- Cylinder tube of a hydraulic counterbalance on a robot arm. Oil between the piston and the front end piece pulls on the arm.
- Piston: 80 mm nominal, 45 mm long, with a polyurethane seal and guide bands; stroke 340 mm, with a few millimetres to spare at each end.
- Both end pieces screw in up to a shoulder. Measured inward from the shoulder: male M84 × 2 thread from 4 to 22 mm, then an 80 mm spigot to 42 mm, with an O-ring of 3.5 mm cord at 33 to 38 mm. The shoulders are 100 and 124 mm across.
- Pressure: about 105 bar in work, 180 bar at the safety valve. That puts 68 kN along the tube.
- Splashing water and oil mist outside, clean oil inside.
- 300 a year.

Stroke, piston and the two spigots add up to 340 + 45 + 84 = 469 mm. I make the tube 485 long, which leaves 16 mm shared between the ends.

It is S355 tube, 100 mm outside, with the bore honed to 80 for the piston seal. At 180 bar the hoop stress at the bore is 18 × (50² + 40²)/(50² − 40²) = 82 MPa. The weakest place along the tube is the relief behind each thread, 84.6 mm across, where 68 kN gives 30 MPa. The thick wall also leaves a 7 mm wide end face for the shoulders, inside its chamfer; a 90 mm tube would leave 2.

Each thread is 23 mm long, so the end piece reaches its shoulder before the thread runs out. Behind the relief the bore tapers from 82 to 80 mm and ends 30 mm in. The O-ring is squeezed gently there and seals on honed metal.

The model, in OpenSCAD:

```openscad
// Barrel.

$fn = 96;

BARREL_D = 100;
BARREL_BORE = 80;
BARREL_LENGTH = 485;
BARREL_THREAD = 84;
THREAD_LENGTH = 22;
FINE = 2;
CHAMFER = 1;

function reversed(points) = [for (i = [len(points) - 1 : -1 : 0]) points[i]];

function barrel_end(face, way) =
    let (
        r = BARREL_THREAD / 2,
        steps = [
            [r, 0],
            [r, THREAD_LENGTH + 1],
            [r + 0.3, THREAD_LENGTH + 1],
            [r + 0.3, THREAD_LENGTH + 5],
            [r - FINE / 2, THREAD_LENGTH + 5],
            [BARREL_BORE / 2, THREAD_LENGTH + 8]
        ]
    )
    [for (p = steps) [p[0], face + p[1] * way]];

BARREL = concat(
    reversed(barrel_end(0, 1)),
    [
        [BARREL_D / 2 - CHAMFER, 0],
        [BARREL_D / 2, CHAMFER],
        [BARREL_D / 2, BARREL_LENGTH - CHAMFER],
        [BARREL_D / 2 - CHAMFER, BARREL_LENGTH]
    ],
    barrel_end(BARREL_LENGTH, -1)
);

// Revolves a profile of (radius, height) about Z.
module turned(profile) {
    rotate_extrude()
        polygon(profile);
}

turned(BARREL);
```
